When a delivery robot is dead, someone turns this knob by a quarter with the fingers, at up to 2 N m, to draw off its wheel brakes. Along its axis, from the face of the bracket behind, it turns in a 12.5 mm bore from 0 to 12 mm, in a case whose floor at 12 mm has a groove 6.5 wide and 4.5 deep at radius 12 that ends the turn at both sides; behind the bracket, which is 3 mm thick and has a 13 mm hole for the shaft, it drives a cam whose socket lies from −4 to −10 mm, has flats 8.2 mm apart and is held on by a 2.9 mm tapping screw from the back. Fingers reach in through a 56 mm hole in the robot's skin, whose outside lies at 33 mm, and nothing may stand proud of it; 200 a year are needed.

Grip, shaft, stop and drive for the cam fit in one piece, and 200 a year don't pay for a tool. So the knob is printed in PA12.

A 12 mm shaft leaves 0.25 mm all round in the bore. A disc of 34 mm lies on the case's floor and takes the push of the hand. Under it a 6 mm peg, 4 long, runs in the groove and ends the turn. At 2 N m it meets the stop with 2/0.012 = 170 N, about 16 MPa in bending at its root.

The grip is a bar 30 long, 6 wide and 13 high, which leaves 25 mm for fingers on each side within the 56 mm hole. It ends at 28 mm, 5 below the skin, where passing beds can't strike it.

Behind the bracket the shaft has two flats, 8 mm apart, to turn the cam. A 2.3 mm pilot in its end takes the screw.

CAD program (OpenSCAD, mm):

```openscad
// Release knob.

$fn = 96;
eps = 0.01;

RELEASE_SHAFT = 12;
RELEASE_FLATS = 8;
RELEASE_END = -10;
RELEASE_FLOOR = 12;
RELEASE_PEG = [6, 4];
RELEASE_PEG_R = 12;
CAM_HUB = [20, -4];

SMALL_PILOT = 2.3;                            // for tapping screws 2.9

KEY_CHAMFER = 0.5;
PEG_CHAMFER = 0.8;
DISC_R = 17;
DISC_HEIGHT = 3;
GRIP = [30, 6, 13];                           // length, width, height
GRIP_FILLET = 1.5;
PILOT_DEPTH = 9;

// A solid of revolution about z from [radius, z] corners.
module turned(profile) {
    rotate_extrude() polygon(profile);
}

// The two flats by which the knob turns the cam.
module release_key(top) {
    r = RELEASE_SHAFT / 2;
    flat = RELEASE_FLATS / 2;
    c = KEY_CHAMFER;
    intersection() {
        turned([[0, RELEASE_END], [r - c, RELEASE_END], [r, RELEASE_END + c], [r, top], [0, top]]);
        rotate([90, 0, 0])
            linear_extrude(2 * RELEASE_SHAFT, center = true)
                polygon([
                    [-flat + c, RELEASE_END], [flat - c, RELEASE_END],
                    [flat, RELEASE_END + c], [flat, top + 1],
                    [-flat, top + 1], [-flat, RELEASE_END + c]
                ]);
    }
}

// Hangs down from z = 0, chamfered at its lower end.
module peg() {
    r = RELEASE_PEG[0] / 2;
    high = RELEASE_PEG[1];
    turned([[0, -high], [r - PEG_CHAMFER, -high], [r, -high + PEG_CHAMFER], [r, eps], [0, eps]]);
}

// Stands on z = 0, with its upper edge rounded.
module grip() {
    r = GRIP[1] / 2;
    f = GRIP_FILLET;
    profile = concat(
        [[0, -eps], [r, -eps]],
        [for (i = [0 : 24]) let (a = i * 90 / 24)
            [r - f + f * cos(a), GRIP[2] - f + f * sin(a)]],
        [[0, GRIP[2]]]
    );
    hull()
        for (side = [-1, 1])
            translate([0, side * (GRIP[0] / 2 - r), 0])
                turned(profile);
}

module release_knob() {
    r = RELEASE_SHAFT / 2;
    floor_z = RELEASE_FLOOR;
    shoulder = CAM_HUB[1] + 0.3;
    difference() {
        union() {
            turned([
                [0, shoulder], [r, shoulder], [r, floor_z], [DISC_R, floor_z],
                [DISC_R, floor_z + DISC_HEIGHT], [0, floor_z + DISC_HEIGHT]
            ]);
            release_key(shoulder + eps);
            translate([RELEASE_PEG_R, 0, floor_z]) peg();
            translate([0, 0, floor_z + DISC_HEIGHT]) grip();
        }
        translate([0, 0, RELEASE_END - eps])
            cylinder(r = SMALL_PILOT / 2, h = PILOT_DEPTH + eps);
    }
}

release_knob();
```
